This is the upper shell of a drone's Y-shaped arm, 600 a year, used outdoors in rain. Origin: the plug's axis at the fuselage seam.
- Spigot: 60.5 wide, 45.5 high, reaching 62 mm out. A latch bracket, 23 mm wide from 11 to 54.5 mm, is screwed down into it (M3 at 15.5 and 50); thumbs need access.
- Root band: a trim ring round the spigot, from 1.5 to 10 mm out. The shell starts behind it.
- Fork: 150 mm out, branches at ±60°, motors 462 mm further, branch axes 12 mm up.
- Tubes: 30 mm, on those axes, 49 to 369 mm from the motor. Motor housings begin 75 mm from it.
- Lower shell: meets this one 21 mm below the plug's axis at the root, 12 mm above it from 148 mm out. Two 3.5 mm tapping screws rise from it at 34 mm, ±46; a drainpipe at 80 mm.
- Antenna: 6.35 mm threaded jack, 38 mm disc, at 194 mm.

Rotors lift 109 N each: 83 N·m at the seam, 44 N·m of twist.

With 600 a year of a flowing, hollow shape, a moulding tool is the natural choice. PA6-GF30 gives stiffness, takes epoxy once abraded and primed, and is painted. The wall is 2 mm, and everything draws straight up or down, with 0.7° of draft on the ends.

The tubes carry the motor housings, so the shell has to grip them: four ribs in each branch, 1.6 mm thick, are hollowed to the tube with 0.1 mm for glue. A lip 3 mm deep drops inside the lower shell and turns the seam into a lapped joint. The two tapping screws enter bosses beside the spigot, where its moment pries the halves apart.

The latch lies in a long open pocket whose 2 mm floor rests on the spigot, so its screws bite into solid metal. They also clamp the nylon floor, which creeps, so they need thread locker. The pocket widens toward the root for a thumb. It would hold rain, so a 7.5 mm hole leads into the drainpipe. A flat pad, 40 mm across, seats the antenna's disc.

CAD program (build123d, mm):

```python
"""Arm top. x runs outward from the drone's centre and z up from the ground; the brief's origin lies at x 312, z 549."""

import math
from functools import cache
from build123d import *

SIDES = (1, -1)
UP, DOWN = 1, -1
CLEAR = {2.5: 2.9, 3: 3.4, 3.5: 3.9, 4: 4.5, 5: 5.5}  # clearance holes
MOTOR_CIRCLE = 1600
BRANCH_ANGLE = 60
BRANCH_LENGTH = FORK_U = MOTOR_CIRCLE / 2 * math.tan(math.radians(30))
BRANCH_Z = 561
ARM_WALL = 2
RIB = 1.2  # at its tip
DRAFT, BOND = 0.7, 0.1  # degrees; the gap of a glued joint
OVERRUN = 5  # skins run this far past their parting before they are trimmed
LAP = 3  # the lip of one half in the rebate of the other
TOWER, TOWER_BOSS, TOWER_DRAFT = (10.2, 7.4, 2.5), (7.4, 2.7, 11.5), 0.55
STANDPIPE = (11.5, 8.5, 105)  # leads rain out through the underside of a shell: diameter and bore at its top, greatest length
CHINE_Z = 528
RIM_Z = 604
SEAM_U = 312
ROOT_HALF = 74
ROOT_TOP = (3, 541, 17, 590, 593, 12)  # inset and height of two corners, crown, ease
ROOT_BOTTOM = (1.5, 520, 12, 513, 512, 8)
BAND = 10
ROOT_U = SEAM_U + BAND
ARM_PARTING = ((200, CHINE_Z), (ROOT_U + 8, CHINE_Z), (460, BRANCH_Z), (900, BRANCH_Z))
ARM_ROWS = (
    (316, ROOT_HALF, 316, -ROOT_HALF, *ROOT_TOP, 0, *ROOT_BOTTOM),
    (365, 66, 372, -66, 3, 548, 17, 588, 591, 12, 0, 0.6, 527, 12, 519, 518, 8),
    (408, 60, 440, -64, 3, 557, 18, 586, 589, 14, 0, 0.6, 535, 13, 526, 525, 9),
    (441, 64, 505, -52, 3, 565, 20, 583, 586, 15, 0.3, 0.6, 544, 13, 532, 530, 10),
    (464, 84, 533, -8, 2.5, 566, 18, 579.5, 582, 15, 0.6, 0.6, 548, 12, 536, 534, 10),
    (487, 111, 538, 52, 2, 567, 15, 579.5, 581, 14, 0.45, 0.6, 549, 11, 538, 536, 10),
    (516, 153, 560, 115, 1, 568, 12, 579, 580, 14, 0.2, 0.6, 550, 11, 540, 539, 12),
    (558, 208, 595, 185, 0.6, 568, 11, 579, 579.5, 14, 0, 0.6, 552.5, 11, 541.5, 541, 14),
    (601, 277.5, 633, 259, 0.4, 568, 10.5, 578.7, 579, 14, 0, 0.4, 553.5, 10.5, 542.5, 542, 14),
    (643, 349, 673.5, 331.5, 0.3, 568, 10, 578.3, 578.6, 14, 0, 0.3, 554, 10, 543.7, 543.4, 14))
SPAR, SPAR_SADDLES, SADDLE_T = (30, 28.4, 320), (362, 345, 270, 180), 1.6
COLLAR_END = 75
ARM_TOWERS = [(346, side * 46, 573) for side in SIDES]  # beside the spigot, where its moment pries at the seam
ARM_LAP = (340, 630, 52)  # from, to, and where it starts beside the crotch
POCKET = (326, 462, 33, 20, 7)  # in the stem's top: from, to, half widths of the floor there, flare of its walls
POCKET_DRAIN_U = 392
CROTCH = {UP: ((BRANCH_Z - 2, 539.5, 38), (574, 538, 37), (579.5, 532, 34)), DOWN: ((BRANCH_Z + 2, 539.5, 38), (542, 537.5, 36), (536.5, 531, 33))}
STUB_U, STUB_PAD_D, STUB_PAD_Z, WHIP_PAD_Z = 506, 40, 585, 530
SMA_HOLE = 6.5
PLUG_Z = 549
PLUG_W = 60
PLUG_H = 45
PLUG_PLAY = 0.05
DIE_STOCK = 0.3  # on an extruded face that is machined to fit
SPIGOT_OUT = 62
SPIGOT_W, SPIGOT_H = (size - 2 * PLUG_PLAY + 2 * DIE_STOCK for size in (PLUG_W, PLUG_H))
SPIGOT_TOP, SPIGOT_BOTTOM = PLUG_Z + SPIGOT_H / 2, PLUG_Z - SPIGOT_H / 2
SPIGOT_SCREWS, SPIGOT_BED = (24, 40), 21  # half width of the lower shell's glued bed
BRACKET = (11, 54.5, 23, 12, 2)  # from, to, width, height, wall
BRACKET_SCREWS = (15.5, 50)


def slope(angle):
    return math.tan(math.radians(angle))


def polar(radius, angle):
    return radius * math.cos(math.radians(angle)), radius * math.sin(math.radians(angle))


def blend(rows, count):
    """Rows at even steps, on curves that pass through the given ones and never overshoot them."""
    steps = [max(abs(v - u) for u, v in zip(a, b)) for a, b in zip(rows, rows[1:])]
    rates = [[(v - u) / h for u, v in zip(a, b)] for a, b, h in zip(rows, rows[1:], steps)]
    slopes = [rates[0], *([2 * p * q / (p + q) if p * q > 0 else 0 for p, q in zip(a, b)] for a, b in zip(rates, rates[1:])), rates[-1]]
    out = []
    for i in range(count):
        s, k = i * sum(steps) / (count - 1), 0
        while k < len(steps) - 1 and s > steps[k]:
            s, k = s - steps[k], k + 1
        t, h = s / steps[k], steps[k]
        out.append([(1 + 2 * t) * (1 - t) ** 2 * a + t * (1 - t) ** 2 * h * p + t * t * (3 - 2 * t) * b + t * t * (t - 1) * h * q
                    for a, b, p, q in zip(rows[k], rows[k + 1], slopes[k], slopes[k + 1])])
    return out


def height(line, x):
    """The height of a parting line at x."""
    (x0, z0), (x1, z1) = next(pair for pair in zip(line, line[1:]) if x <= pair[1][0])
    return z0 + (z1 - z0) * (x - x0) / (x1 - x0)


def arch(row, parting, side, overrun):
    """The seven corners of a half section, from one edge of the parting over the crown to the other."""
    px, py, qx, qy, inset_1, z_1, inset_2, z_2, crown, _, lean = row
    flanks = []
    for edge, other, share in ((Vector(px, py), Vector(qx, qy), 1 + lean), (Vector(qx, qy), Vector(px, py), 1 - lean)):
        inward = (other - edge).normalized() * share
        rim = edge + Vector(0, 0, height(parting, edge.X))
        rise = max(side * (z_1 - rim.Z), 3)
        first = rim + inward * inset_1 + Vector(0, 0, side * rise)
        flanks.append([rim + (rim - first) * (overrun / rise), first, edge + inward * inset_2 + Vector(0, 0, z_2)])
    middle = (flanks[0][2] + flanks[1][2]) / 2
    return [*flanks[0], Vector(middle.X, middle.Y, crown), *flanks[1][::-1]]


def inset(corners, before, after, wall):
    """A section moved inward so that the wall is even, however steeply the skin tapers."""
    normal = (corners[3] - corners[0]).cross(corners[-1] - corners[0]).normalized()
    moves = []
    for j, (a, b) in enumerate(zip(corners, corners[1:])):
        inward = normal.cross(a - b).normalized()
        facing = (b - a).cross(after[j] + after[j + 1] - before[j] - before[j + 1]).normalized()
        moves.append((inward, wall / max(abs(facing.dot(inward)), 0.4)))
    out = []
    for corner, (m, d), (n, e) in zip(corners, [moves[0], *moves], [*moves, moves[-1]]):
        way = (m + n).normalized()
        out.append(corner - way * ((d + e) / 2 / way.dot(m)))
    return out


def eased(corners, eases):
    """A face under one smooth curve that follows the corners and rounds each over its ease."""
    poles = [corners[0]]
    for before, corner, after, ease in zip(corners, corners[1:], corners[2:], eases):
        back, on = ((p - corner) * min(ease / (p - corner).length, 0.42) for p in (before, after))
        poles += [corner + back, corner + back * 0.45, corner + on * 0.45, corner + on]
    poles.append(corners[-1])
    spans = len(poles) - 3
    curve = Edge.make_bspline(poles, [0, 0, 0, *range(spans + 1), spans, spans, spans], 3)
    return Face(Wire([curve, Edge.make_line(poles[-1], poles[0])]))


def skin(rows, parting, side, wall, count, overrun=OVERRUN, crease=1):
    """The half of a flowing body that lies on one side of its parting; with wall, the room inside it."""
    rows = blend(rows, count)
    arches = [arch(row, parting, side, overrun) for row in rows]
    if wall:
        arches = [inset(corners, arches[max(k - 1, 0)], arches[min(k + 1, count - 1)], wall) for k, corners in enumerate(arches)]
    with BuildPart() as body:
        loft([eased(corners, [row[9] * k for k in (1, crease, 1, crease, 1)]) for corners, row in zip(arches, rows)], clean=False)
    return body.part


def beyond(parting, side):
    """All that lies on the far side of a parting."""
    floor = parting[0][1] - 500 * side
    with BuildPart() as block:
        with BuildSketch(Plane.XZ):
            Polygon(*[*parting, (parting[-1][0], floor), (parting[0][0], floor)][::-side], align=None)
        extrude(amount=600, both=True)
    return block.part


def end_plane(at, heading, side, draft=DRAFT):
    """The drafted plane that ends a half shell at a point; its normal points back into the shell, along heading."""
    way = Vector(1, 0, 0).rotate(Axis.Z, heading) - Vector(0, 0, side * slope(draft))
    return Plane(origin=at, z_dir=way)


def slab(z, x0, x1, y0, y1, radius):
    """A level rectangle with round corners, to loft through."""
    with BuildSketch(Plane.XY.offset(z)) as outline:
        with Locations(((x0 + x1) / 2, (y0 + y1) / 2)):
            RectangleRounded(x1 - x0, y1 - y0, radius) if radius else Rectangle(x1 - x0, y1 - y0)
    return outline.sketch.face()


def patch(corners, radius):
    """A flat polygon in space with round corners, to loft through."""
    outline = Face(Wire.make_polygon(corners))
    return outline.fillet_2d(radius, outline.vertices()) if radius else outline


def tapered(faces):
    """A body with straight flanks from face to face."""
    with BuildPart() as body:
        loft(faces, ruled=True)
    return body.part


def frustum(x0, x1, y0, y1, z0, z1, flare, radius=0):
    """A block whose outline at z0 is given, and which is wider by flare on every side at z1."""
    return tapered([slab(z0, x0, x1, y0, y1, radius), slab(z1, x0 - flare, x1 + flare, y0 - flare, y1 + flare, radius and radius + flare)])


def turned(outline):
    """A body of revolution about z, from its (radius, z) outline."""
    with BuildPart() as body:
        with BuildSketch(Plane.XZ):
            with BuildLine():
                Polyline(*outline, close=True)
            make_face()
        revolve()
    return body.part


def peg(at, way, diameter, length, flare=0):
    """A round pin, or the hole for one, from a point along a direction."""
    outline = [(0, 0), (diameter / 2, 0), (diameter / 2 + flare, length), (0, length)]
    return turned(outline).moved(Plane(origin=at, z_dir=way).location)


def seam_strip(rows, parting, edge, section, over=0):
    """A strip along the first or second edge of a skin's rows. Its section is given inward from the skin and up from the parting; over lengthens it."""
    here, across = ([Vector(*row[k:k + 2]) for row in rows] for k in (2 * edge, 2 - 2 * edge))
    sections = []
    for k, at in enumerate(here):
        along = (here[min(k + 1, len(here) - 1)] - here[max(k - 1, 0)]).normalized()
        inward = (across[k] - at - along * along.dot(across[k] - at)).normalized()
        at += along * over * ((k == len(here) - 1) - (k == 0))
        sections.append([at + inward * n + Vector(0, 0, height(parting, (at + inward * n).X) + z) for n, z in section])
    rails = [Edge.make_spline(list(points), parameters=list(range(len(points)))) for points in zip(*sections)]
    flanks = [Face.make_surface_from_curves(a, b) for a, b in zip(rails, rails[1:] + rails[:1])]
    return Solid(Shell([*flanks, patch(sections[0], 0), patch(sections[-1], 0)]))


def lap_joint(runs, parting, wall, side):
    """The lips under an upper half, or the rebates in a lower one, on both sides of the middle; glue fills the gap between them."""
    middle = wall / 2
    lip = ((middle + BOND / 2, 1), (middle + BOND / 2 + 0.1, -LAP), (wall - 0.15, -LAP), (wall - 0.15, 1))
    rebate = ((middle - BOND / 2 - 0.15, 6), (middle - BOND / 2 + 0.1, -LAP - 0.3), (wall + 1.5, -LAP - 0.3), (wall + 1.7, 6))
    strips = [seam_strip(rows, parting, edge, *((lip, 0) if side == UP else (rebate, 0.25))) for edge, rows in enumerate(runs)]
    return [*strips, *(strip.mirror(Plane.XZ) for strip in strips)]


def tower(x, y, top, foot, diameter):
    return peg((x, y, top), (0, 0, -1), diameter, top - foot, (top - foot) * slope(TOWER_DRAFT))


def tower_room(towers, side):
    """What the towers of a lower half, or the bosses of an upper one, take from the room inside it."""
    across, pilot, deep = TOWER_BOSS
    if side == DOWN:
        return [tower(x, y, top, top - 90, TOWER[0] + 0.4) for x, y, top in towers]
    boss = turned([(pilot / 2 + 0.05, 0), (across / 2, 0), (across / 2 + 0.3, 30), (0, 30), (0, deep), (pilot / 2 - 0.07, deep)])
    return [boss.moved(Pos(*at)) for at in towers]


def tower_tops(towers, parting):
    """What stands of them above the parting."""
    return [tower(x, y, top, height(parting, x) - 3, TOWER[0]) for x, y, top in towers]


def tower_wells(towers):
    _, well, seat = TOWER
    outline = [(0, 0), (CLEAR[3.5] / 2, 0), (CLEAR[3.5] / 2, -seat), (well / 2, -seat), (well / 2 + 85 * slope(TOWER_DRAFT), -85), (0, -85)]
    return [turned(outline).moved(Pos(*at)) for at in towers]


def standpipe(x, y, top, diameter):
    return tower(x, y, top, top - STANDPIPE[2], diameter)


def half_shell(outer, room, openings, parting, side, lugs):
    """A moulded half: its outer body cut at the parting, less the room inside and the openings; its lugs reach over the parting."""
    with BuildPart() as shell:
        add(outer)
        add(beyond(parting, side), mode=Mode.SUBTRACT, clean=False)
        add(room, mode=Mode.SUBTRACT, clean=False)
        if lugs:
            add(lugs, clean=False)
        if openings:
            add(openings, mode=Mode.SUBTRACT, clean=False)
    return shell.part


def spigot_notch(side, u0, u1, play):
    """The way for an arm's spigot through a half shell's end wall or rib"""
    z = SPIGOT_TOP + play if side == UP else SPIGOT_BOTTOM - play
    return frustum(u0, u1, -SPIGOT_W / 2 - play - 0.1, SPIGOT_W / 2 + play + 0.1, z, CHINE_Z - side * (4 if side == UP else 18), 0.55 if side == UP else 0.25)


def rib(u, half, z_root, z_tip, thick=RIB):
    return frustum(u - thick / 2, u + thick / 2, -half, half, z_tip, z_root, abs(z_root - z_tip) * slope(0.55))


def branch_plane(side):
    """On a branch's axis at the motor, with z pointing back along the branch."""
    u, v = polar(BRANCH_LENGTH, side * BRANCH_ANGLE)
    return Plane(origin=(FORK_U + u, v, BRANCH_Z), x_dir=(0, 0, 1), z_dir=(-u, -v, 0))


def stem_pocket(wall):
    start, end, near, far, flare = POCKET
    floor = SPIGOT_TOP + ARM_WALL
    outline = lambda z, grow: patch([(start - grow / 8 - wall, -near - grow - wall, z), (end + grow + wall, -far - grow - wall, z), (end + grow + wall, far + grow + wall, z), (start - grow / 8 - wall, near + grow + wall, z)], 4 + wall)
    return tapered([outline(floor - wall, 0), outline(floor + 24, flare * 1.3)])


def crotch_panel(side, wall):
    outlines = []
    for (z, front, half), sink in zip(CROTCH[side], (0, 0.4, 1)):
        corners = ((front - 12, half + 12 - 1.4 * wall), (front - wall, half - 0.4 * wall))
        outlines.append(patch([(u, k * v, z - side * wall * sink) for k in SIDES for u, v in corners[::k]], 0))
    return tapered(outlines)


def arm_rows(side):
    return [(*row[:4], *(row[4:11] if side == UP else (*row[11:], 0))) for row in ARM_ROWS]


def arm_lap(side):
    (start, end, crotch), rows = ARM_LAP, blend(arm_rows(DOWN), 30)
    rows = [row for row in rows if start < row[0] < end]
    return lap_joint((rows, [row for row in rows if row[3] > crotch]), ARM_PARTING, ARM_WALL, side)


def pocket_pipe(diameter):
    """It is glued under a hole in the latch's pocket, and drains it through the arm"""
    return standpipe(POCKET_DRAIN_U, 0, SPIGOT_TOP - BOND, diameter)


def arm_lugs(side):
    return arm_lap(UP) if side == UP else [*tower_tops(ARM_TOWERS, ARM_PARTING), tower(POCKET_DRAIN_U, 0, SPIGOT_TOP - BOND, height(ARM_PARTING, POCKET_DRAIN_U) - 3, STANDPIPE[0])]


def spar_seat(start, length):
    """Round the left branch's spar, from a distance from the motor inward."""
    branch = branch_plane(1)
    return peg(branch.offset(start).origin, branch.z_dir, SPAR[0] + 2 * BOND, length)


def spar_saddles(side):
    """The ribs that a half's spars are bonded on"""
    with BuildPart() as saddles:
        with Locations(Pos(FORK_U, 0, 0) * Rot(0, 0, BRANCH_ANGLE)):
            add([rib(BRANCH_LENGTH - x, 45, BRANCH_Z + side * 28, BRANCH_Z + side * (LAP + 1), SADDLE_T) for x in SPAR_SADDLES])
        add(spar_seat(COLLAR_END, SPAR[2]), mode=Mode.SUBTRACT)
    return [*saddles.solids(), *(saddle.mirror(Plane.XZ) for saddle in saddles.solids())]


@cache
def arm_form(side, wall):
    """The upper or lower half of a Y-arm as a solid; with wall, the room inside it."""
    branch = branch_plane(1)
    with BuildPart() as spar_way:
        add(spar_seat(COLLAR_END - 5, 10))
        split(bisect_by=Plane(origin=(0, 0, BRANCH_Z - side * OVERRUN / 2), z_dir=(0, 0, side)))
    with BuildPart() as body:
        add(skin(arm_rows(side), ARM_PARTING, side, wall, 30))
        split(bisect_by=end_plane((ROOT_U + wall, 0, CHINE_Z), 0, side))
        split(bisect_by=end_plane(branch.offset(COLLAR_END + wall).origin, BRANCH_ANGLE + 180, side))
        split(bisect_by=Plane.XZ, keep=Keep.BOTTOM)
        if wall:
            add(spar_way.part, clean=False)
        add(body.part.mirror(Plane.XZ), clean=False)
        add(crotch_panel(side, wall), clean=False)
        if side == UP:
            add(peg((STUB_U, 0, STUB_PAD_Z - wall), (0, 0, -1), STUB_PAD_D - 2 * wall, 14, 5), clean=False)
            add(stem_pocket(wall), mode=Mode.SUBTRACT, clean=False)
            if not wall:
                add(frustum(ROOT_U - 3, ROOT_U + 9, -BRACKET[2] / 2 - 1, BRACKET[2] / 2 + 1, SPIGOT_TOP + ARM_WALL, RIM_Z, 0.5), mode=Mode.SUBTRACT, clean=False)
        else:
            add(peg((STUB_U, 0, WHIP_PAD_Z + wall), (0, 0, 1), 18 - 2 * wall, 12, 5), clean=False)
            first, last = (SEAM_U + u for u in SPIGOT_SCREWS)
            add(frustum(first - 8 - wall, last + 12 + wall, -SPIGOT_BED - wall, SPIGOT_BED + wall, SPIGOT_BOTTOM - ARM_WALL + wall, 505, 1, 4 + wall), mode=Mode.SUBTRACT, clean=False)
        if wall:
            # A rib cradles the spigot's end
            rib_u = SEAM_U + SPIGOT_OUT - 4
            add(rib(rib_u, ROOT_HALF, *((RIM_Z - 9, CHINE_Z - 1) if side == UP else (510, CHINE_Z + 20))), mode=Mode.SUBTRACT, clean=False)
            if side == UP:
                add(frustum(ROOT_U - 3, ROOT_U + 9, -BRACKET[2] / 2 - 1 - wall, BRACKET[2] / 2 + 1 + wall, SPIGOT_TOP, RIM_Z, 0.5), mode=Mode.SUBTRACT, clean=False)
            else:
                add(arm_lap(DOWN), clean=False)
            add(spigot_notch(side, ROOT_U - 5, rib_u + 4, 0), clean=False)
            add([*tower_room(ARM_TOWERS, side), *spar_saddles(side), *([pocket_pipe(STANDPIPE[0] + 0.4)] if side == DOWN else [])], mode=Mode.SUBTRACT, clean=False)
    return body.part


def arm_wells():
    return [*tower_wells(ARM_TOWERS), pocket_pipe(STANDPIPE[1])]


@cache
def arm_openings(side):
    """Holes for the screws into the spigot, for the pocket's drain and for the screws in the towers."""
    screws, z = (BRACKET_SCREWS, SPIGOT_TOP) if side == UP else (SPIGOT_SCREWS, SPIGOT_BOTTOM)
    drain = peg((POCKET_DRAIN_U, 0, SPIGOT_TOP - 1), (0, 0, 1), STANDPIPE[1] - 1, 4.5)
    return [*(peg((SEAM_U + u, 0, z - side), (0, 0, side), CLEAR[3], 4.5) for u in screws), *([drain] if side == UP else arm_wells())]


def antenna_seat(side):
    return Vector(STUB_U, 0, STUB_PAD_Z if side == UP else WHIP_PAD_Z)


side = UP

jack_hole = peg(antenna_seat(side) + Vector(0, 0, side), (0, 0, -side), SMA_HOLE, 5)

result = half_shell(arm_form(side, 0), arm_form(side, ARM_WALL), [*arm_openings(side), jack_hole], ARM_PARTING, side, arm_lugs(side))
```
